- Covers the green position lamp on a drone's motor pod, keeps rain out and holds the lamp's board.
- Datum: the pod's upright axis, mm.
- Pod: 78 outside, 64 bore, with a window 40 wide and 44 high in its outer side, corner radius 4.2.
- Lamp board: 36 × 42 × 1.6, lamps facing outward, two 2.2 mm tapping screws 34 apart on its upright centre line.
- Leads pass behind: nothing nearer to the axis than 20.
- The lens should follow the pod's curve and stand out by no more than 2.
- Sun, spray and rotor wash, −20 to 55 °C. No load but the board's weight and vibration.
- 400 a year.

This piece is lamp glass, weather cover and board bracket in one, so it is a small box with its open side toward the pod's axis. Green-tinted polycarbonate gives the colour and takes knocks. It must be a UV-stabilised grade, for the plain one yellows and turns brittle in the sun.

A rim 1.5 mm wide overlaps the window all round and gives the glue a face on the pod. It follows the 78 mm curve and stands 1.2 mm proud. The body is drawn 0.2 mm a side smaller than the window, at 39.6 × 43.6, and narrows by 1° inward, for the mould as well as for fitting. At the pod's face this leaves 0.44 mm in all over the height. The moulding can scatter by 0.2 and the milled window by 0.1, and at 55 °C the lens grows 0.07 more than the aluminium pod, which makes 0.37 together. A plain glue gap of 0.05 a side would leave only 0.14 there, and some lenses would jam. The rim covers the wider gap.

The curved front is 2 mm thick. The walls thin from about 2 mm behind it to 1.6 at their ends, 27 mm from the axis, where the board closes the box. With its screw heads it stays beyond 23 mm, clear of the leads.

Two bosses take the tapping screws, in holes that widen for the mould from 1.7 mm at the floor to 1.9 at the mouth. They grow out of the end walls, so they need no separate ribs, and their roots are rounded. Inside and outside both draw along one line, so the mould needs no slides.

The part in FreeCAD (millimetres):

```python
"""Pod lens. Drawn about the pod's axis; it carries the lamp board on its back."""

import math
import FreeCAD as App
import Part
from FreeCAD import Vector

CORNER = 4.2  # radius of the window's corners, and of the body's and the rim's
LENS_GAP = 0.2  # a side, in the window; takes up the scatter of both parts and the lens's growth in heat
POD_D = 78
POD_H = 110
LAMP_WINDOW = (40, 44)
LENS_RIM, LENS_PROUD, LENS_WALL, LENS_BACK, LENS_BOSS_D = 1.5, 1.2, 2, 27, 4.6
LENS_CORNER = LENS_WALL / 2  # inside
LAMP_SCREW_Z = 17
DRAFT = 1


def outline(x, arcs, inset=0):
    """A closed wire at x: arcs (y, z, radius, start, end) of the upper half, repeated half a turn on, joined by lines."""
    arcs = arcs + [(-y, -z, radius, start + 180, end + 180) for y, z, radius, start, end in arcs]
    bends = []
    for y, z, radius, start, end in arcs:
        radius += inset if end < start else -inset
        angles = [math.radians(a) for a in (start, (start + end) / 2, end)]
        bends.append([Vector(x, y + radius * math.cos(a), z + radius * math.sin(a)) for a in angles])
    edges = []
    for bend, following in zip(bends, bends[1:] + bends[:1]):
        edges.append(Part.Arc(*bend).toShape())
        edges.append(Part.LineSegment(bend[-1], following[0]).toShape())
    return Part.Wire(edges)


def rounded(width, height, radius):
    """The upper corners of a rounded rectangle, for outline."""
    y, z = width / 2 - radius, height / 2 - radius
    return [(y, z, radius, 0, 90), (-y, z, radius, 90, 180)]


def drafted(arcs, start, end):
    """A solid that narrows by the draft from start to end along x."""
    inset = abs(end - start) * math.tan(math.radians(DRAFT))
    return Part.makeLoft([outline(start, arcs), outline(end, arcs, inset)], True, True)


def cylinder(radius):
    """A cylinder about the pod's axis, with its seam away from the lens."""
    shape = Part.makeCylinder(radius, POD_H, Vector(0, 0, -POD_H / 2))
    shape.rotate(Vector(0, 0, 0), Vector(0, 0, 1), 180)
    return shape


(wide, high), r = LAMP_WINDOW, POD_D / 2
roof = r + LENS_PROUD - LENS_WALL

# The hollow's mouth runs around the two screw bosses
right, left = rounded(wide - 2 * LENS_WALL, high - 2 * LENS_WALL, CORNER - LENS_WALL)
bend = 1.5 * LENS_CORNER
bend_y, bend_z = LENS_BOSS_D / 2 + bend, high / 2 - LENS_WALL - bend
mouth = [
    right,
    (bend_y, bend_z, bend, 90, 180),
    (0, LAMP_SCREW_Z, LENS_BOSS_D / 2, 0, -180),
    (-bend_y, bend_z, bend, 0, 90),
    left,
]
hollow = drafted(mouth, LENS_BACK, r).common(cylinder(roof)).Solids[0]
top = max(hollow.Faces, key=lambda f: f.CenterOfMass.x)
hollow = hollow.makeFillet(LENS_CORNER, top.Edges)

rim = Part.Face(outline(0, rounded(wide + 2 * LENS_RIM, high + 2 * LENS_RIM, CORNER)))
lens = rim.extrude(Vector(POD_D, 0, 0)).cut(cylinder(r))
body = drafted(rounded(wide - 2 * LENS_GAP, high - 2 * LENS_GAP, CORNER), r + LENS_PROUD, LENS_BACK)
lens = lens.fuse(body).common(cylinder(r + LENS_PROUD)).removeSplitter()
lens = lens.cut(hollow)

# Screw holes, which widen from their floor to their mouth
depth = roof - LENS_BACK
for z in (-1, 1):
    pin = Part.makeCone(
        1.7 / 2,
        1.7 / 2 + depth * math.tan(math.radians(DRAFT / 2)),
        depth,
        Vector(roof, 0, z * LAMP_SCREW_Z),
        Vector(-1, 0, 0),
    )
    lens = lens.cut(pin)

result = lens.removeSplitter()
Part.show(result)
```
